The shoulder servo of a reception robot's arm sits in a bent metal fork, and no two forks come off the press brake quite alike. Design the packing that takes up the difference.

The fork is nominally 44.6 mm wide inside, and the servo is 44.0 mm over its two faces. Each face has four M2.5 threads. From the output axis they lie 27 and 40 mm toward the tail, and 13.5 mm to each side. The case is 33.5 mm wide and ends 44.75 mm behind the axis. The fork covers it from 22 mm behind the axis.

Keep 20 mm clear of the axis, where a 26 mm disc turns, and don't stand more than 1 mm outside the case.

At stall, the servo puts 10.6 N m through the eight screws. The fit must not loosen with time. Eight pieces a year, plus spares.

The nominal gap is 0.6 mm, so one 0.3 mm leaf on each side centres the servo. If a fork has closed up, a leaf is left out; if it has opened, one is added.

I choose 304 stainless foil. It won't creep under the screw heads as plastic would, so the joint keeps its clamping force. Friction in that joint carries the torque. The screws resist it about the middle of their own pattern, 33.5 mm behind the axis, and each stands 15 mm from there: 10.6 N m over eight screws is about 88 N each. At a friction of 0.15 that takes about 590 N of clamp a screw, which is within a steel M2.5 screw's strength.

One leaf covers all four screws. Loose washers would have to be held in a 0.3 mm gap while the screws go in. The leaf is 34 × 20.5 mm, from 23 to 43.5 mm behind the axis. That clears the turning disc and stands only 0.25 mm past the case at each side.

The four holes are 2.9 mm, and the corners are rounded to 2 mm. The leaf is laser-cut flat and deburred, as a burr would hold it off the faces and bed down later.

The part in OpenSCAD (millimetres):

```openscad
// Yoke shim.

$fn = 96;

foil = 0.3;
clear = 2.9;  // ISO 273 clearance hole for the M2.5 screws

// XM540 servo
tab_x = 13.5;
tab_rows = [27, 40];

eps = 0.01;

// The places of a servo case's tapped holes.
module tabs() {
    for (x = [-tab_x, tab_x], y = tab_rows)
        translate([x, y]) children();
}

module rounded(radius) {
    offset(r = radius) offset(delta = -radius) children();
}

module outline() {
    x = tab_x + 3.5;
    y0 = tab_rows[0] - 4;
    y1 = tab_rows[1] + 3.5;
    rounded(2)
        translate([-x, y0]) square([2 * x, y1 - y0]);
}

difference() {
    linear_extrude(foil) outline();
    tabs()
        translate([0, 0, -eps]) cylinder(d = clear, h = foil + 2 * eps);
}
```
